- Hinge pin between a finger and the palm of a poseable hand. It must stay still while the finger turns on it.
- Datum: pin axis along x, from the middle of the fork's slot; z toward the finger.
- Finger: tongue 9.6 wide with a 6 mm eye and a 5.5 × 2.5 O-ring in a 9.5 mm gland, which slips at 0.09 N m.
- Far cheek: x = −5.05 to −7.85, with a 6.1 mm seat.
- Near cheek: from x = 5.05 a channel 6.1 wide, open upward, floor at z = −2.5. It runs to x = 10.85, then on to 12.35 as a round end of R2.35. A 1.7 mm hole goes down from the floor at x = 7.25.
- The next finger's fork is only 4 to 6 mm away, so there is no room to put a pin in endways.
- Load: about 340 N across the slot.
- 120 a year.

The pin can't enter from the side, so it has to ride in with the finger, drawn back 2.75 mm until its tip lies flush with the tongue.

A 5.8 mm shank reaches x = −7.55, just short of the far cheek's outer face. Its tip tapers at 20° over 1.2 mm, to open the O-ring without dragging it into the eye. At the other end is a flat foot, 3 mm thick. A 2.4 mm hole in it takes an awl to push the pin home, and then a 2.2 mm screw into the palm. The screw draws the foot down on the channel's floor, so the pin can neither turn nor walk, and comes out again for service.

The underside of shank and foot is one flat plane, 2.5 below the axis. The pin prints lying on it in PLA, with layers along the shank. It lies with play in the tongue and in both cheeks, so the load bends it to 340 × (9.6 + 2 × 2.8)/8 over 17.6 mm³, about 37 MPa. PLA printed this way breaks at about 50, so the pin holds, but with little to spare.

The model, in build123d:

```python
"""Knuckle pin. Along x, with its foot at the +x end. Its tip stops just short of the far cheek's outer face."""

import math
from build123d import *

LINK_W, TONGUE_W = 15.2, 9.6
ROOT_BORE = 6
PIN_PLAY = 0.2
SIDE_PLAY = 0.25  # on each side of a tongue
SLOT_W = TONGUE_W + 2 * SIDE_PLAY
MOUNT_W = LINK_W + 2 * SIDE_PLAY
CHEEK_T = (MOUNT_W - SLOT_W) / 2
BORE_LEAD_IN = 0.3
PIN_FLAT = 0.4
TAPER_ANGLE = 20
TAPER_L = 1.2
TAPER_SLOPE = math.tan(math.radians(TAPER_ANGLE))
SCREW_D = 2.2
SCREW_HOLE = 2.4
SCREW_X = SLOT_W / 2 + SCREW_D
FOOT_T, FOOT_R = 3, 2.1
FOOT_Z = PIN_FLAT - (ROOT_BORE - PIN_PLAY) / 2

radius = (ROOT_BORE - PIN_PLAY) / 2
with BuildPart() as pin:
    # Shank
    with BuildSketch(Plane.YZ.offset(SLOT_W / 2)):
        Circle(radius)
    extrude(amount=BORE_LEAD_IN - SLOT_W - CHEEK_T)
    tip = pin.faces().sort_by(Axis.X)[0]
    chamfer(tip.edges(), TAPER_L * TAPER_SLOPE, TAPER_L, reference=tip)
    split(bisect_by=Plane.XY.offset(FOOT_Z))
    # Foot, with the hole for its screw
    with BuildSketch(Plane.XY.offset(FOOT_Z)):
        with Locations((SLOT_W / 2, 0)):
            Rectangle(CHEEK_T, 2 * radius, align=(Align.MIN, Align.CENTER))
        with Locations((SCREW_X, 0)):
            Circle(FOOT_R)
            Circle(SCREW_HOLE / 2, mode=Mode.SUBTRACT)
    extrude(amount=FOOT_T)

result = pin.part
```
